- Holds the bearing, the reducer's fixed ring and the seal of a robot's wrist joint, all on one axis.
- Datum: the forearm's axis, with heights along the joint's axis.
- Housing below: bore 74 H7, top face at 40, floor at 20.5. Four M4 screws come up at ±31 and ±38.5 mm and reach to 46.
- Reducer ring: 70 mm outside, from 28 to 35.5, with twelve M3 screws on a 62 circle, driven from above.
- Crossed roller bearing 60 × 76 × 8, from 44.5 to 52.5, set in retaining compound.
- Lip seal 70 × 78 × 5 above it.
- The turning head begins at 61.5.
- A two-pin gauge sets the joint's zero. Its pins enter 3 mm reamed holes, one in the head at 65.5 and one in the flange's edge on the -y side, at 45.
- Peak torque on the ring is 56 N·m; the gun tilts the bearing with 18 N·m.
- Grease inside, overspray outside. Quantity: 300 a year.

A strain-wave gear tolerates little run-out between its ring and the bearing. So the seats of ring, bearing and seal all open upward and are bored in one chucking. The piece is turned from 6061-T6, light at the end of a long arm; only its flange is milled, to about 88 × 88 mm.

- A 73.96 mm pilot centres it in the housing.
- The gear ring lies on a floor 6 mm thick, which gives the M3 threads twice their diameter. Twelve screws at about 2.2 kN hold 12 × 2.2 × 0.15 × 31 ≈ 120 N·m, against 56.
- The bearing's bore is 76.03, room for the compound. The ring stands on a 2 mm shoulder under a snap-ring groove.
- The flange is 11 mm thick, which leaves room for blind M4 threads. It lies on a bead of liquid gasket, which seals the joint to the housing.
- A rim of 86 mm leaves 4 mm round the seal and ends at 60, 1.5 below the head.

The model, in FreeCAD:

```python
"""Bearing retainer."""

import math
import FreeCAD as App
import Part
from FreeCAD import Vector

UP = Vector(0, 0, 1)
DOWN = Vector(0, 0, -1)
PITCH = {3: 0.5, 4: 0.7, 5: 0.8, 6: 1, 8: 1.25, 10: 1.5, 12: 1.75}
TAP_DRILL = {3: 2.5, 4: 3.3, 5: 4.2, 6: 5, 8: 6.8, 10: 8.5, 12: 10.2}
DRILL_POINT, JIG_POINT = 140, 118
SLIP = 0.04
SMALL_ZERO_HOLE = (3, 3)  # each axis has a reamed hole on both sides of its gap; a two-pin gauge drops into them at the mastering position
BOND = 0.03  # play of a bearing ring that is set in retaining compound


def polar(r, angle):
    return r * math.cos(math.radians(angle)), r * math.sin(math.radians(angle))


def circle_of(pcd, count, start=0):
    return [polar(pcd / 2, start + 360 * k / count) for k in range(count)]


def corners_of(a, b):
    """The corners of a rectangle that reaches a and b to each side."""
    return [(i * a, j * b) for i, j in ((-1, -1), (1, -1), (1, 1), (-1, 1))]


def outline(h, corners):
    """A face at height h, from corners (x, y, radius)."""
    points = [Vector(x, y, h) for x, y, r in corners]
    arcs = []
    for k, corner in enumerate(corners):
        a = (points[k] - points[k - 1]).normalize()
        b = (points[(k + 1) % len(points)] - points[k]).normalize()
        r, turn = corner[2], a.getAngle(b)
        leg = r * math.tan(turn / 2)
        middle = points[k] + (b - a).normalize() * (r * (1 / math.cos(turn / 2) - 1))
        arcs.append((points[k] - a * leg, middle, points[k] + b * leg))
    edges = []
    for arc, after in zip(arcs, arcs[1:] + arcs[:1]):
        edges.append(Part.Arc(*arc).toShape())
        edges.append(Part.LineSegment(arc[2], after[0]).toShape())
    return Part.Face(Part.Wire(edges))


def chamfered(profile):
    """A turned profile of (diameter, height) or (diameter, height, chamfer), as plain points."""
    points, out = [Vector(p[0] / 2, 0, p[1]) for p in profile], []
    for k, p in enumerate(profile):
        if len(p) > 2:
            for j in (k - 1, (k + 1) % len(points)):
                out.append(points[k] + (points[j] - points[k]).normalize() * p[2])
        else:
            out.append(points[k])
    return out


def turned(profile):
    points = chamfered(profile)
    face = Part.Face(Part.makePolygon(points + points[:1]))
    return face.revolve(Vector(0, 0, 0), UP, 360)


def blind_hole(point, out, d, depth, bore, drilled, angle):
    """A hole from a point on a face whose normal is out: d to depth, then the drill's bore and its point."""
    tip = bore / 2 / math.tan(math.radians(angle / 2))
    solid = turned([(0, 0), (d, 0), (d, -depth), (bore, -depth), (bore, -drilled), (0, -drilled - tip)])
    return solid.transformed(App.Placement(point, App.Rotation(UP, out)).toMatrix())


def ring_seat(bearing):
    return bearing[1] + BOND


HOUSING_TOP = 40
HOUSING_LOW = -44
RETAINER = [(-39, -44, 8), (39, -44, 8), (44.5, 0, 44), (39, 44, 8), (-39, 44, 8), (-44.5, 0, 44)]
RETAINER_TOP, RETAINER_D, RETAINER_END, RETAINER_PILOT, RETAINER_FOOT, RETAINER_BORE = 51, 86, 60, 74, 22, 54
BOLT_D, BOLT_LENGTH, BOLT_GRIP = 4, 40, 34

# Strain-wave cup set: size 20, 50 to 1
SPLINE_D, SPLINE_Z, SPLINE_PCD = 70, (28, 35.5), 62
SPLINE_BOLT_D = 3
J5_BEARING, J5_BEARING_Z, J5_SEAL, J5_SNAP_RING = (60, 76, 8), 44.5, (70, 78, 5), (73, 78.5, 0.9)
J5_BEARING_TOP, J5_SEAL_Z = J5_BEARING_Z + J5_BEARING[2], RETAINER_END - J5_SEAL[2]
RETAINER_BLANK_D = 114
RETAINER_PROFILE = [
    (RETAINER_BORE, RETAINER_FOOT),
    (RETAINER_PILOT - SLIP, RETAINER_FOOT, 0.5),
    (RETAINER_PILOT - SLIP, HOUSING_TOP),
    (RETAINER_BLANK_D, HOUSING_TOP),
    (RETAINER_BLANK_D, RETAINER_TOP),
    (RETAINER_D, RETAINER_TOP),
    (RETAINER_D, RETAINER_END, 0.5),
    (J5_SEAL[1], RETAINER_END, 0.5),
    (J5_SEAL[1], J5_SEAL_Z),
    (ring_seat(J5_BEARING), J5_SEAL_Z, 0.3),
    (ring_seat(J5_BEARING), J5_BEARING_TOP + 1),
    (J5_SNAP_RING[1], J5_BEARING_TOP + 1),
    (J5_SNAP_RING[1], J5_BEARING_TOP),
    (ring_seat(J5_BEARING), J5_BEARING_TOP),
    (ring_seat(J5_BEARING), J5_BEARING_Z),
    (SPLINE_D + 2, J5_BEARING_Z),
    (SPLINE_D + 2, HOUSING_TOP + 2),
    (SPLINE_D, HOUSING_TOP + 1),
    (SPLINE_D, SPLINE_Z[0]),
    (RETAINER_BORE, SPLINE_Z[0]),
]

# Tapped blind holes for the retainer's bolts, from below
depth = math.ceil(BOLT_LENGTH - BOLT_GRIP + 1.5 * PITCH[BOLT_D])
drilled = depth + 2.5 * PITCH[BOLT_D]
holes = [blind_hole(Vector(x, y, HOUSING_TOP), DOWN, BOLT_D, depth, TAP_DRILL[BOLT_D], drilled, DRILL_POINT)
         for x, y in corners_of(31, 38.5)]

# Tapped through holes for the spline's bolts
holes += [Part.makeCylinder(SPLINE_BOLT_D / 2, SPLINE_Z[0] - RETAINER_FOOT, Vector(x, y, RETAINER_FOOT))
          for x, y in circle_of(SPLINE_PCD, 12, 15)]

# Mastering hole in the rim, reamed to the end
d, depth = SMALL_ZERO_HOLE
holes.append(blind_hole(Vector(0, HOUSING_LOW, HOUSING_TOP + 5), Vector(0, -1, 0), d, depth, d - 0.2, depth + 0.1, JIG_POINT))

retainer = turned(RETAINER_PROFILE)
retainer = retainer.common(outline(RETAINER_FOOT, RETAINER).extrude(UP * (RETAINER_END - RETAINER_FOOT)))
retainer = retainer.cut(holes).removeSplitter()

result = retainer
Part.show(result)
```
